- Visible front of a small drawer at the foot of a desk hutch.
- Opening: 280 mm between uprights. It stands just clear of the desk surface and reaches the top of a shelf, 136 mm up, hiding the shelf's edge.
- The rear face lies 229 mm forward of the hutch's back. The uprights end at 254 mm and the hutch top at 267 mm; nothing should pass that.
- The drawer box behind has a 12 mm front, centred 69 mm above the desk. Two 3.5 x 20 mm washer-head screws come through 6 mm holes, 91.8 mm to each side of its centre.
- One knob at the centre: 24 mm tall, 22 mm base, M4 thread 10.5 mm deep. Its M4 x 35 screw comes from inside the box over a 0.5 mm washer, also through a 6 mm hole.
- Pulled with up to 30 N.
- Traditional moulded look, white paint. 6,000 a year.

The knob decides the thickness at the centre. Its screw has 35 - 0.5 - 12 = 22.5 mm left after the washer and box. With 14 mm of front, 8.5 mm of thread enters the knob, and the knob ends at 229 + 14 + 24 = 267 mm, level with the hutch top.

A full 22 mm board would leave almost no thread, so the middle is sunk 8 mm. The sinking also makes the moulded border: a 7 mm rim, a bevel 4 mm deep, a narrow land, then the field, 20 mm in from the edge.

MDF routes cleanly and paints well. A router can't cut the field's four corners square, so they are rounded 3 mm, for a 6 mm cutter. The front is 276 x 134 mm, which leaves 2 mm at each side and below. Its outer edges are rounded 2 mm.

The box screws enter 8 mm. Their pilots are 9.5 mm deep, which leaves 4.5 mm under the field. The 6 mm holes in the box let the front shift until its gaps are even.

CAD program (OpenSCAD, mm):

```openscad
/*
Hutch drawer front.

The origin is the middle of its rear face, 69 mm above the desk and 229 mm forward of the hutch's back.
*/

$fn = 96;
eps = 0.01;

THICK = 22;
GAP = 2; // round the drawer fronts
EASE = 2; // on the outer edges of the face; other edges are broken by sanding and drawn sharp
THIN_PILOT = [2.5, 9.5]; // diameter, depth
BAY = 280;
SLIDE_ROOM = 13.2; // a side; the slide takes 12.7 to 13.5
// moulded border: rim, bevel, land, sunk field
RIM = 7;
BEVEL = 4;
BEVEL_ANGLE = 60;
BORDER = 20;
FIELD = 8;
FIELD_R = 3; // corners of the field, for a 6 mm cutter
FRONT_SCREW = 35;

front_w = BAY - 2 * GAP;
front_h = 134;
width = BAY - 2 * SLIDE_ROOM;
handle_x = 0;
handle_z = 0;

screw_x = width / 2 - FRONT_SCREW;

// Puts children on the face, with their z running towards the back
module on_face() {
    translate([0, -THICK, 0]) rotate([-90, 0, 0]) children();
}

// Section through the board, with the two corners at the face rounded
module eased_section(w) {
    hull() {
        translate([-w / 2, EASE - THICK]) square([w, THICK - EASE]);
        for (side = [-1, 1])
            translate([side * (w / 2 - EASE), EASE - THICK]) circle(r = EASE);
    }
}

// The eased edges meet in mitres at the corners
module board() {
    intersection() {
        linear_extrude(front_h + 2 * eps, center = true) eased_section(front_w);
        rotate([0, 90, 0])
            linear_extrude(front_w + 2 * eps, center = true) eased_section(front_h);
    }
}

// Size of the bevelled recess at a depth below the face
function bevel_size(depth) =
    let (inset = RIM + depth * tan(BEVEL_ANGLE))
    [front_w - 2 * inset, front_h - 2 * inset];

module bevel() {
    outer = bevel_size(-eps);
    inner = bevel_size(BEVEL);
    translate([0, 0, -eps])
        linear_extrude(BEVEL + eps, scale = [inner.x / outer.x, inner.y / outer.y])
            square(outer, center = true);
}

module field() {
    translate([0, 0, -eps])
        linear_extrude(FIELD + eps)
            offset(r = FIELD_R) offset(delta = -FIELD_R)
                square([front_w - 2 * BORDER, front_h - 2 * BORDER], center = true);
}

// Drilled from the rear face
module hole(x, z, d, depth) {
    translate([x, eps, z]) rotate([90, 0, 0]) cylinder(d = d, h = depth + eps);
}

module front() {
    difference() {
        board();
        on_face() {
            bevel();
            field();
        }
        hole(handle_x, handle_z, 4.5, THICK + eps);
        for (x = [-screw_x, screw_x])
            hole(x, 0, THIN_PILOT[0], THIN_PILOT[1]);
    }
}

front();
```
